- Job: the lower half of a greased hand gearbox on a valve. It carries a worm that swings in and out of mesh with a wheel.
- Datum: spindle axis and cover joint (z 0), worm along x.
- Valve below, z -51: ISO 5211 F05, four M6 on 50 mm, 35 mm recess 3 deep.
- Wheel: 30 mm hub from a shoulder at z -33 down to z -46, with an O-ring at z -42.5 to -40.5. Teeth reach radius 30.1, on one sector only; through the wheel's 90° turn they stay at y 12 or less, where the sector's ends meet the stop screws.
- Worm: 30 mm over its thread; axis at y -41.1, z -19 in mesh, and at y -45.7, z -21.7 out of mesh.
- Two eccentrics on an axis at y -44.75, z -18: 24 mm (+x) and 28 mm (-x), with 34 mm flanges whose outer faces are at x ±27. Each has an O-ring at 36 to 38 from the spindle.
- 5 mm pin, 17.5 below that axis at -x, stops their swing.
- 5 mm lock pin from above at x -32, y -44.75.
- Cover: M6 at (±33, -62) and (±36.5, 35.5); two 4 mm dowels.
- Two M10 stop screws along y at x ±21, z -19, tips at y 12; 11.4 kN on one.
- Wet plant rooms. 2,000 a year.

The housing needs a deep, tight hollow with accurate bores, 2,000 times a year. That suits A356 cast in a metal mould, with 1.5° draft and 5 mm walls at the front and floor.

Pads inside the two side walls are faced at x ±27 for the eccentrics' flanges. They make each bore about 12 mm long, enough to cover its O-ring. The belly is rounded under the worm.

The back wall is thickened to 15 mm at the stop screws, because 11.4 kN has to pass through threads in aluminium. Their nuts get faced seats. These two threads run through into the grease, and a plain nut would let water in along them. So the designer of the stop screws is asked for an M10 thread seal washer under each nut, with rubber lips that fill the screw's thread. It may be as wide as the 20 mm seat and 3 mm thick: the 40 mm screw stands 10 mm out of the seat, and the thin nut takes 5. A flat sealing washer would still let water in along the nut's thread.

The four foot threads are 12 mm deep and would break through the floor. Bosses round them rise to z -32, which leaves 4.5 mm over the drilled ends and keeps the grease in. A 35 mm spigot, 2.5 high, centres the housing in the valve's recess. The bores for O-rings have 30° lead-ins. The 5.1 mm lock pin hole breaks into the 28 mm bore at x -32, and that eccentric's O-ring slides across it on its way out from the inside. A sharp edge there could cut the ring, so the hole's mouth in the bore has a 45° chamfer, at least 0.5 mm wide all round, and a brush rounds the corners that the chamfer leaves. It ends at x -35, short of the ring's place.

The part in CadQuery (millimetres):

```python
"""Gear housing."""

import cadquery as cq
from math import atan, cos, degrees, radians, sin, sqrt, tan

UP = (0, 0, 1)
DOWN = (0, 0, -1)
LEFT = (-1, 0, 0)
RIGHT = (1, 0, 0)
NEAR = (0, -1, 0)


def polar(r, angle, *z):
    return (r * cos(radians(angle)), r * sin(radians(angle)), *z)


def circle_of(d, z, first=45):
    return [polar(d / 2, first + 90 * k, z) for k in range(4)]


VALVE_TOP_Z = 194
GEAR_JOINT_Z = 245
TIGHT = 0.03
F05 = 50
F05_SPIGOT = 35
CAST_DRAFT = 1.5
LEAD_IN, LEAD_SLOPE = 0.7, 30  # at each bore that an O-ring enters
WORM_MODULE = 2
WHEEL_TEETH = 28
WORM_D = 26
LEAD_ANGLE = degrees(atan(WORM_MODULE / WORM_D))
WHEEL_R = WORM_MODULE * WHEEL_TEETH / 2 / cos(radians(LEAD_ANGLE))
THROW = 3.8
OFF_CENTRE = 15
OFFSET = polar(THROW, -OFF_CENTRE)  # the worm's axis from the eccentrics', in y and z
CLUTCH_Y, CLUTCH_Z = -WHEEL_R - WORM_D / 2 - OFFSET[0], -18
WORM_Z = CLUTCH_Z + OFFSET[1]
GEAR_X, GEAR_BACK, GEAR_STEP, WORM_BOX_X, GEAR_FRONT = 45, 44, -23, 40, -68
GEAR_DEPTH, GEAR_WALL, BELLY_R, GEAR_FOOT_D = 45, 5, 24, 82
GEAR_FOOT = VALVE_TOP_Z - GEAR_JOINT_Z
GEAR_SPIGOT = 2.5  # ISO 5211 F05
HUB_D, HUB_SEAT, HUB_SEAT_D = 30, -33, 41
THRUST_X, THRUST_PAD = 27, (-66, -25)  # pads for the eccentrics' flanges
ECCENTRIC_D, ECCENTRIC_FLANGE = {"front": 24, "rear": 28}, (34, 3)
COVER_BOLTS = [(-33, -62), (33, -62), (36.5, 35.5), (-36.5, 35.5)]
DOWELS = [(33.5, -21), (-33.5, -24)]
PLUNGER_X, STOP_PIN_R, STOP_PIN = -32, 17.5, (5, 12)
GEAR_STOP_X = 21
GEAR_STOP_WALL = 27
WHEEL_SEAT_DEPTH = 1
RUN_OUT = 2.5  # tapped holes are drilled this many pitches deeper
PLUNGER_CHAMFER = 0.5  # where the lock pin's hole meets the rear bore, and an O-ring slides across; its corners are brushed round

# like holes: spots, way, d, depth, pitch; with a pitch they are tapped
COVER_TAPS = ([(*p, 0) for p in COVER_BOLTS], DOWN, 6, 14, 1)
HOUSING_DOWELS = ([(*p, 0) for p in DOWELS], DOWN, 4 - TIGHT, 7.5, 0)
PLUNGER_WAY = ([(PLUNGER_X, CLUTCH_Y, 0)], DOWN, 5.1, 6, 0)
GEAR_STOP_TAPS = ([(x, GEAR_BACK - 2, WORM_Z) for x in (-GEAR_STOP_X, GEAR_STOP_X)], NEAR, 10, GEAR_BACK - GEAR_STOP_WALL, 1.5)
GEAR_STOP_SEATS = ([(x, GEAR_BACK + 1, WORM_Z) for x in (-GEAR_STOP_X, GEAR_STOP_X)], NEAR, 20, 3, 0)  # for the thread seal washer under each nut
FOOT_TAPS = (circle_of(F05, GEAR_FOOT), UP, 6, 12, 1)  # ISO 5211 F05
WHEEL_SEAT = ([(0, 0, HUB_SEAT + WHEEL_SEAT_DEPTH)], DOWN, 37, WHEEL_SEAT_DEPTH, 0)
HOUSING_BORE = ([(0, 0, HUB_SEAT)], DOWN, HUB_D, HUB_SEAT - GEAR_FOOT + GEAR_SPIGOT, 0)
FRONT_BORE = ([(-WORM_BOX_X, CLUTCH_Y, CLUTCH_Z)], RIGHT, ECCENTRIC_D["front"], 2 * WORM_BOX_X, 0)
REAR_BORE = ([(-WORM_BOX_X, CLUTCH_Y, CLUTCH_Z)], RIGHT, ECCENTRIC_D["rear"], WORM_BOX_X - THRUST_X + 2, 0)
THRUST_FACES = ([(-THRUST_X, CLUTCH_Y, CLUTCH_Z)], RIGHT, ECCENTRIC_FLANGE[0] + 0.6, 2 * THRUST_X, 0)
STOP_PIN_HOLE = ([(-WORM_BOX_X, CLUTCH_Y, CLUTCH_Z - STOP_PIN_R)], RIGHT, STOP_PIN[0] - TIGHT, WORM_BOX_X - THRUST_X + 3, 0)


def outline(points):
    """A face through corners (u, v) or (u, v, radius)."""
    corners = [p[:2] for p in points]
    face = cq.Sketch().polygon(corners + corners[:1])
    for u, v, radius in (p for p in points if len(p) == 3):
        face = face.reset().vertices(cq.selectors.NearestToPointSelector((u, v, 0))).fillet(radius)
    return face.reset()


def pull(sketch, start, end, draft=0):
    """Extrudes a sketch from one height to another, narrowing by the draft."""
    solid = cq.Workplane("XY").placeSketch(sketch).extrude(abs(end - start), taper=draft)
    if end < start:
        solid = solid.mirror("XY")
    return solid.translate((0, 0, start))


def drill(body, *sets):
    for spots, way, d, depth, pitch in sets:
        for p in spots:
            body = body.cut(cq.Workplane(obj=cq.Solid.makeCylinder(d / 2, depth, cq.Vector(*p), cq.Vector(*way))))
            if pitch:
                core = cq.Solid.makeCylinder((d - pitch) / 2, depth + RUN_OUT * pitch, cq.Vector(*p), cq.Vector(*way))
                body = body.cut(cq.Workplane(obj=core))
    return body


def lead_in(body, spot, way, d, widen=LEAD_IN, slope=LEAD_SLOPE):
    cone = cq.Solid.makeCone(d / 2 + widen, d / 2, widen / tan(radians(slope)), cq.Vector(*spot), cq.Vector(*way))
    return body.cut(cq.Workplane(obj=cone))


def gear_plan():
    side = [(WORM_BOX_X, GEAR_FRONT, 4), (WORM_BOX_X, GEAR_STEP, 1), (GEAR_X, GEAR_STEP, 3), (GEAR_X, GEAR_BACK, 5)]
    return outline(side + [(-x, y, r) for x, y, r in side[::-1]])


def belly(inset):
    """The housing seen along the worm: flat below, rounded under the worm."""
    front, low = GEAR_FRONT + inset, inset - GEAR_DEPTH
    face = outline([(front, 9), (front, low, BELLY_R - inset), (2 * GEAR_BACK, low), (2 * GEAR_BACK, 9)])
    return cq.Workplane("YZ").placeSketch(face).extrude(2 * GEAR_X, both=True)


def boss_plan():
    """The bearing boss with an arm around each foot tap, as one closed outline."""
    r, arm_r, arm_end = HUB_SEAT_D / 2, 13 / 2, F05 / 2
    root = sqrt(r**2 - arm_r**2)  # where an arm's sides leave the round boss

    def turned(u, v, angle):
        c, s = cos(radians(angle)), sin(radians(angle))
        return (u * c - v * s, u * s + v * c)

    plan = cq.Sketch()
    for angle in (45, 135, 225, 315):
        plan = (
            plan
            .segment(turned(root, -arm_r, angle), turned(arm_end, -arm_r, angle))
            .arc(turned(arm_end, -arm_r, angle), turned(arm_end + arm_r, 0, angle), turned(arm_end, arm_r, angle))
            .segment(turned(arm_end, arm_r, angle), turned(root, arm_r, angle))
            .arc(turned(root, arm_r, angle), polar(r, angle + 45), turned(root, -arm_r, angle + 90))
        )
    return plan.assemble().reset()


def gear_room():
    """The hollow of the housing, less its bearing boss and thrust pads."""
    wall, pad = THRUST_X + 2, THRUST_X - 1
    side = [(wall, GEAR_FRONT + GEAR_WALL, 3), (wall, GEAR_STEP + 7, 3), (GEAR_X - GEAR_WALL, GEAR_STEP + 7, 4), (GEAR_X - GEAR_WALL, GEAR_STOP_WALL, 4),
            (GEAR_STOP_X - 9, GEAR_STOP_WALL, 3), (GEAR_STOP_X - 9, GEAR_BACK - GEAR_WALL, 4)]
    plan = outline(side + [(-x, y, r) for x, y, r in side[::-1]])
    pads = (
        cq.Sketch()
        .push([(s * (pad + 4), sum(THRUST_PAD) / 2) for s in (-1, 1)])
        .rect(8 + 2 * GEAR_DEPTH * tan(radians(CAST_DRAFT)), THRUST_PAD[1] - THRUST_PAD[0])
        .reset()
        .vertices()
        .fillet(2)
        .reset()
    )
    return (
        pull(plan, 0, -GEAR_DEPTH, CAST_DRAFT)
        .intersect(belly(GEAR_WALL))
        .cut(pull(boss_plan(), GEAR_WALL - GEAR_DEPTH - 1, HUB_SEAT + WHEEL_SEAT_DEPTH, 2 * CAST_DRAFT))
        .cut(pull(pads, -GEAR_DEPTH, 0, CAST_DRAFT))
    )


def housing_casting():
    foot = cq.Sketch().circle(GEAR_FOOT_D / 2)
    spigot = cq.Sketch().circle(F05_SPIGOT / 2)
    return (
        pull(gear_plan(), 0, -GEAR_DEPTH - 1, CAST_DRAFT)
        .intersect(belly(0))
        .union(pull(foot, -GEAR_DEPTH, GEAR_FOOT, 2 * CAST_DRAFT))
        .union(pull(spigot, GEAR_FOOT, GEAR_FOOT - GEAR_SPIGOT))
        .cut(gear_room())
    )


housing = drill(
    housing_casting(),
    WHEEL_SEAT, HOUSING_BORE, FRONT_BORE, REAR_BORE, THRUST_FACES, STOP_PIN_HOLE,
    COVER_TAPS, HOUSING_DOWELS, PLUNGER_WAY, FOOT_TAPS, GEAR_STOP_SEATS, GEAR_STOP_TAPS,
)
housing = lead_in(housing, (0, 0, HUB_SEAT), DOWN, HUB_D)
for end, way in (("front", RIGHT), ("rear", LEFT)):
    housing = lead_in(housing, (way[0] * THRUST_X, CLUTCH_Y, CLUTCH_Z), way, ECCENTRIC_D[end])
# The lock pin hole's chamfer: its cone starts 1 mm inside the rear bore, to reach the curved edge all round
housing = lead_in(housing, (PLUNGER_X, CLUTCH_Y, CLUTCH_Z + ECCENTRIC_D["rear"] / 2 - 1), UP, PLUNGER_WAY[2], 1 + PLUNGER_CHAMFER, 45)

result = housing
```
